This wall wraps the front and flanks of a vehicle's hollow nose and carries its lamps and buttons. Ten a year, outdoors, knocked by branches.

Datum: ground, centre line, at the hull's front wall; y forward. The wall is welded to the hull at y 0. A lashing boss, 22 mm in diameter, lies across at y 11, z 475 on either side; its inner end is welded to the wall's side at x ±199, and its flank to the hull's deck frame. A lid closes it above (underside z 481, falling 17 degrees from y 54) and another below (top z 245, rising 19 degrees from y 54). A 20 mm guard tube runs outside, its axis through x ±224, y 66 and x ±138, y 197, then straight across.

Three units, each 57 x 92, face forward at x -71, 0 and 71, z 363. Each needs a 40 x 70 opening and M3 screws 42.5 above and below its centre. An indicator, 54 x 92, sits on the left flank at z 363. From its centre its lead passes 6 mm forward, and its two 2.9 mm screws 2 mm forward and 27 up and down.

Front, slanted flanks and sides are one strip of 5 mm 5052-H32, laser cut and folded four times, so the only seams are those to lids, hull and lashing bosses.

The front stands at y 170, 17 mm behind the guard tube. Its flat is about 234 mm wide, enough for the 199 mm that the three units span. The flanks slant at 56 degrees, nearly parallel to the guard, and leave a flat long enough for the indicator. They end in short sides 398 mm apart.

The upper and lower edges follow the lids: the wall is 236 mm high at the hull and about 160 at the front.

Openings have corners of radius 6. Screw holes are 3.4 mm and the indicator's lead hole is 10 mm. Openings and lead hole are laser cut in the flat; the screw holes, narrower than the sheet is thick, are drilled.

CAD program (FreeCAD, mm):

```python
"""Nose wall. Here y runs backward, with the hull's front wall at y -750, and +x is the vehicle's left; z counts from the ground."""

import math
import FreeCAD as App
import Part
from FreeCAD import Vector

HULL_FRONT = -750
SKIN_T = 5
SKIN_R = 8
NOSE_X, NOSE_FLAT, NOSE_KNEE, NOSE_Y = 199, 124, -808, -920
NOSE_TOP, NOSE_BOTTOM, BROW_ANGLE, JAW_ANGLE = 486, 240, 17, 19
FACET_ANGLE = math.degrees(math.atan2(NOSE_KNEE - NOSE_Y, NOSE_X - NOSE_FLAT))
BEZEL_H = 92
BEZEL_RIM = 7
BEZEL_Z = 363
BEZEL_PITCH = 71
BEZEL_SCREWS = [(0, k * (BEZEL_H - BEZEL_RIM) / 2) for k in (1, -1)]
BEZEL_WINDOW = (40, 70, 6)
INDICATOR_AT = 71
INDICATOR_SCREWS, INDICATOR_LEAD, LEAD_HOLE = [(-2, 27), (-2, -27)], (-6, 0), 10
CLEAR = {3: 3.4, 4: 4.5, 5: 5.5, 6: 6.6, 8: 9, 10: 11, 12: 13.5}


def sin(degrees):
    return math.sin(math.radians(degrees))


def cos(degrees):
    return math.cos(math.radians(degrees))


def tan(degrees):
    return math.tan(math.radians(degrees))


def pos(x, y, z=0):
    return App.Placement(Vector(x, y, z), App.Rotation())


def oblong(width, height, radius, depth, on):
    """A block with rounded corners, from the plane down."""
    block = Part.makeBox(width, height, depth, Vector(-width / 2, -height / 2, -depth))
    corners = [e for e in block.Edges if e.BoundBox.ZLength > depth / 2]
    return block.makeFillet(radius, corners).transformed(on.toMatrix())


def panel(on, points, thickness):
    corners = [Vector(x, y, 0) for x, y in points]
    face = Part.Face(Part.makePolygon(corners + corners[:1]))
    return face.extrude(Vector(0, 0, thickness)).transformed(on.toMatrix())


def fold(on, x, low, high, angle, thickness, radius):
    """A backward bend at a panel's edge, which stands at x from low to high. Gives the bend and the plane of the next panel, with x from the bend's end and y still the height."""
    corners = [Vector(x, low, 0), Vector(x, high, 0), Vector(x, high, thickness), Vector(x, low, thickness)]
    section = Part.Face(Part.makePolygon(corners + corners[:1]))
    bend = section.revolve(Vector(x, 0, -radius), Vector(0, 1, 0), angle)
    turn = App.Placement(Vector(x, 0, -radius), App.Rotation(Vector(0, 1, 0), angle))
    return bend.transformed(on.toMatrix()), on * turn * pos(0, 0, radius)


def holes(on, spots, diameter, depth):
    return [Part.makeCylinder(diameter / 2, depth, Vector(x, y, -depth)).transformed(on.toMatrix()) for x, y in spots]


SKIN_OUT = SKIN_R + SKIN_T
FRONT_HALF = NOSE_FLAT - SKIN_OUT * tan(FACET_ANGLE / 2)
KNEE_SETBACK = SKIN_OUT * tan((90 - FACET_ANGLE) / 2)
UPRIGHT = App.Rotation(Vector(1, 0, 0), 90)
NOSE_FACE = App.Placement(Vector(0, NOSE_Y, 0), UPRIGHT)  # x, z
FACET = App.Placement(Vector(NOSE_FLAT, NOSE_Y, 0), App.Rotation(Vector(0, 0, 1), FACET_ANGLE) * UPRIGHT)
INDICATOR = FACET * pos(INDICATOR_AT, BEZEL_Z)
BEZELS = [NOSE_FACE * pos(k * BEZEL_PITCH, BEZEL_Z) for k in (-1, 0, 1)]


def nose_room(y):
    """The heights between chin and top, at y."""
    ahead = max(NOSE_KNEE + KNEE_SETBACK - y, 0)
    return NOSE_BOTTOM + SKIN_T + ahead * tan(JAW_ANGLE), NOSE_TOP - SKIN_T - ahead * tan(BROW_ANGLE)


facet = (NOSE_X - NOSE_FLAT) / cos(FACET_ANGLE) - (NOSE_FLAT - FRONT_HALF) - KNEE_SETBACK
side = HULL_FRONT - NOSE_KNEE - KNEE_SETBACK
(low, high), (knee_low, knee_high), (side_low, side_high) = (nose_room(y) for y in (NOSE_Y, NOSE_KNEE - KNEE_SETBACK * sin(FACET_ANGLE), HULL_FRONT))

front = NOSE_FACE * pos(0, 0, -SKIN_T)
parts = [panel(front, [(0, low), (FRONT_HALF, low), (FRONT_HALF, high), (0, high)], SKIN_T)]
bend, on = fold(front, FRONT_HALF, low, high, FACET_ANGLE, SKIN_T, SKIN_R)
parts += [bend, panel(on, [(0, low), (facet, knee_low), (facet, knee_high), (0, high)], SKIN_T)]
bend, on = fold(on, facet, knee_low, knee_high, 90 - FACET_ANGLE, SKIN_T, SKIN_R)
parts += [bend, panel(on, [(0, knee_low), (8, side_low), (side, side_low), (side, side_high), (8, side_high), (0, knee_high)], SKIN_T)]
parts += Part.makeCompound(parts).mirror(Vector(0, 0, 0), Vector(1, 0, 0)).Solids
wall = parts[0].multiFuse(parts[1:]).removeSplitter()

cuts = []
for bezel in BEZELS:
    cuts.append(oblong(*BEZEL_WINDOW, SKIN_T, bezel))
    cuts += holes(bezel, BEZEL_SCREWS, CLEAR[3], SKIN_T)
cuts += holes(INDICATOR, INDICATOR_SCREWS, CLEAR[3], SKIN_T)
cuts += holes(INDICATOR, [INDICATOR_LEAD], LEAD_HOLE, SKIN_T)

result = wall.cut(cuts)
Part.show(result)
```
